Pressure of up to 6.5 bar drives this piston 7.15 mm down against a spring; depths count from the roof of its cylinder, where it rests when idle. The bore is oval, 30 × 26 mm with 10 mm corners, from 3 mm down, and above that a 25 mm round dome. The spring, 20.5 mm outside and 15.7 mm inside, stands on a floor at 36.7 mm and must be 35 mm long at rest, a boss at 21.65 mm ends the stroke, an 8 mm rod with flats 6.5 mm apart, which face the ends of the oval, reaches up to 6 mm and takes an M4 countersunk screw, a bush on that rod guides the piston, and switches outside the long walls need a 4 × 1 mm magnet on each side; 400 a year.

The spring's upper end lies only 36.7 − 35 = 1.7 mm below the roof, so the piston has to be a cup over it, 21.2 mm across and 11.3 mm deep. A 24 mm crown carries the cup into the dome.

I mill it from 7075, with outline, seal groove and socket in one set-up so that they agree. The rod's bush does the guiding, so the oval keeps 0.2 mm clear of the bore all round. The groove squeezes a 1.78 mm four-lobed ring to 1.57 mm and leaves 0.83 mm of wall to the cup.

Inside the cup, a 14 mm hub takes the rod's flats in a socket 6.55 mm wide. Its end lies 7.15 mm above the boss at rest and so sets the stroke.

A 12 mm pad, 0.3 mm high, is all that touches the roof, so pressure can spread over the crown at once. The magnets sit in shallow side pockets.

The model, in FreeCAD:

```python
"""Piston. Heights count up from the rim of its cup, which lies 13 mm below the cylinder's roof at rest.

HOUSING_TOP, COVER_TOP, ROD_TOP and PISTON_Z count from the gripper's finger faces, 56 mm below that roof.
"""

import FreeCAD as App
import Part
from FreeCAD import Vector

EDGE = 0.3
HOUSING_TOP = 40
BORE_L = 30
BORE_W = 26
BORE_R = 10
ROOF_T = 2
ROD_D = 8
ROD_TOP = 50
ROD_AF = 6.5
COVER_H = 18
COVER_TOP = HOUSING_TOP + COVER_H
PISTON_Z, PISTON_H, PISTON_PLAY, CROWN_D, CROWN_T, PAD_D, PAD_H = 43, 9.5, 0.4, 24, 1.4, 12, 0.3
PISTON_TOP = COVER_TOP - ROOF_T - PISTON_Z
SEAL_GLAND = 1.57
SEAL_GROOVE_W = 2.3
SEAL_Z = 7
CUP_D, CUP_DEPTH, HUB_D, HUB_H = 21.2, PISTON_TOP - PAD_H - CROWN_T, 14, 1.5
SOCKET_W, SOCKET_R, SOCKET_DEPTH = ROD_AF + 0.05, 1.6, ROD_TOP - PISTON_Z + HUB_H
MAGNET_Y = (BORE_W - PISTON_PLAY) / 2
MAGNET_Z = 3
# Holes: diameter, depth, and the diameter of the chamfer at the mouth
MAGNET_SEAT = (4.1, 1.3, 0)  # with room for potting
PISTON_HOLE = (4.5, PISTON_Z + PISTON_TOP - ROD_TOP, 9.36)
UP = Vector(0, 0, 1)
DOWN = Vector(0, 0, -1)
REARWARD = Vector(0, 1, 0)
FORWARD = Vector(0, -1, 0)


def rounded_block(length, width, radius, z, height):
    """A block centred on the Z axis, standing on z, with rounded upright edges."""
    block = Part.makeBox(length, width, height, Vector(-length / 2, -width / 2, z))
    upright = [e for e in block.Edges if e.BoundBox.ZLength > height / 2]
    return block.makeFillet(radius, upright)


def drill(shape, hole, mouths, along):
    """Cuts the flat-bottomed hole at each mouth."""
    d, depth, mouth_d = hole
    for mouth in mouths:
        shape = shape.cut(Part.makeCylinder(d / 2, depth, mouth, along))
        if mouth_d:
            shape = shape.cut(Part.makeCone(mouth_d / 2, d / 2, (mouth_d - d) / 2, mouth, along))
    return shape


def bore_outline(inset=0):
    """Length, width and corner radius of the cylinder, or of what lies that far inside it."""
    return BORE_L - 2 * inset, BORE_W - 2 * inset, BORE_R - inset


piston = rounded_block(*bore_outline(PISTON_PLAY / 2), 0, PISTON_H)
rims = [e for e in piston.Edges if abs(e.CenterOfMass.z - PISTON_H / 2) > PISTON_H / 4]
piston = piston.makeChamfer(EDGE, rims)
for size, height in ((CROWN_D, PISTON_TOP - PAD_H), (PAD_D, PISTON_TOP)):
    piston = piston.fuse(Part.makeCylinder(size / 2, height)).removeSplitter()

groove_z = SEAL_Z - SEAL_GROOVE_W / 2
groove = rounded_block(*bore_outline(), groove_z, SEAL_GROOVE_W)
groove = groove.cut(rounded_block(*bore_outline(SEAL_GLAND), groove_z, SEAL_GROOVE_W))
piston = piston.cut(groove)

piston = drill(piston, (CUP_D, CUP_DEPTH, CUP_D + 2 * EDGE), [Vector(0, 0, 0)], UP)
hub = Part.makeCylinder(HUB_D / 2, HUB_H + CUP_DEPTH, Vector(0, 0, -HUB_H))
piston = piston.fuse(hub).removeSplitter()
piston = piston.cut(rounded_block(SOCKET_W, ROD_D, SOCKET_R, -HUB_H, SOCKET_DEPTH))
hub_edges = [e for e in piston.Edges if abs(e.CenterOfMass.z + HUB_H) < 0.001]
piston = piston.makeChamfer(EDGE, hub_edges)

piston = drill(piston, PISTON_HOLE, [Vector(0, 0, PISTON_TOP)], DOWN)
for y, inward in ((-MAGNET_Y, REARWARD), (MAGNET_Y, FORWARD)):
    piston = drill(piston, MAGNET_SEAT, [Vector(0, y, MAGNET_Z)], inward)

result = piston.removeSplitter()
Part.show(result)
```
